This part carries a 170 g laser scanner and tilts with it on the head of a field rover.

Coordinates in mm from the middle of the tilt axis: x along it, z toward the scanner's front.
- Scanner: 70 diameter, flat back at z = −26, two M3 threads in it at x = ±24.
- Bearing: a fixed 4 mm pin that reaches in from x = 40 to 36.
- Drive: a servo's 4.8 mm output with a one-sided arm, 3 wide and 6 long, ending at x = −37. The servo's body ends at x = −42.
- Fixed supports: inner faces at x = 40 and −50, and a floor 34 from the axis, past which the part must swing.
- Torque up to 0.18 N m. Rain, dust, vibration.

Quantity: 10 a year.

A U-shaped bracket does all of this in one piece: a 3 mm back plate behind the scanner and an arm at each side, 0.5 mm clear of its body.

The arm on the pin side is 4 mm thick and turns on the pin in a 4.25 mm hole. The drive-side arm is 5.5 mm thick, because it has a pocket 4.5 mm deep for the servo's output and its arm. The torque goes through the sides of that slot, about 30 N at the arm's tip, rather than through a glued round shaft alone.

The plate is 18 mm wide. Its corners pass 30.4 mm from the axis and so clear the floor by 3.6 mm. The arms taper to 12 mm at their tops.

It is sintered in PA12. The printer forms the keyed pocket along with the rest, and nylon runs on a steel pin without a bush at this load. The pocket is only 0.1 mm wider than the round output, though, and sintering can miss by about 0.3 mm, so try the output in it and ease a tight pocket with a needle file before gluing. The pin's hole has only 0.25 mm of play and can come out tight too: if it does not turn freely on the pin, run a 4.2 mm drill through it.

CAD program (build123d, mm):

```python
"""Lidar cradle."""

from build123d import *

LIDAR_R = 35
LIDAR_BACK = 26
YOKE_NEAR = 40
YOKE_FAR = -50
X = Vector(1, 0, 0)
Z = Vector(0, 0, 1)
SIDES = (1, -1)


def block(x0, x1, y0, y1, z0, z1):
    return Solid.make_box(x1 - x0, y1 - y0, z1 - z0, Plane((x0, y0, z0)))


def pin(d, start, way, length):
    return Solid.make_cylinder(d / 2, length, Plane(start, z_dir=way))


def shape(points, radius=0):
    """A polygon; radius rounds all its corners, and a third number rounds that corner alone."""
    with BuildSketch(mode=Mode.PRIVATE) as s:
        flat = [p[:2] for p in points]
        turn = sum(a[0] * b[1] - a[1] * b[0] for a, b in zip(flat, flat[1:] + flat[:1]))
        Polygon(*(flat if turn > 0 else flat[::-1]), align=None)
        for x, y, *r in points:
            if r or radius:
                fillet(s.vertices().sort_by_distance((x, y, 0))[0], r[0] if r else radius)
    return s.sketch


def prism(outline, z0, z1, plane=Plane.XY):
    return Solid.extrude(plane.offset(z0) * outline.face(), plane.z_dir * (z1 - z0))


LIDAR_SCREWS = [(s * 24, 0) for s in SIDES]
CRADLE_BACK = LIDAR_BACK + 3

near, far, inner = YOKE_NEAR - 0.5, YOKE_FAR + 9, LIDAR_R + 0.5
arm = shape([(-9, -CRADLE_BACK), (9, -CRADLE_BACK), (6, 6, 5), (-6, 6, 5)])
with BuildPart() as p:
    add(block(far, near, -9, 9, -CRADLE_BACK, -LIDAR_BACK))
    add([prism(arm, inner, near, Plane.YZ), prism(arm, far, -inner, Plane.YZ)])
    add([pin(3.4, (*s, -CRADLE_BACK), Z, 3) for s in LIDAR_SCREWS] + [pin(4.25, (inner, 0, 0), X, 5), pin(4.9, (far, 0, 0), X, 4.5), block(far, far + 4.5, -1.6, 1.6, -6.1, 0)], mode=Mode.SUBTRACT)

result = p.part
```
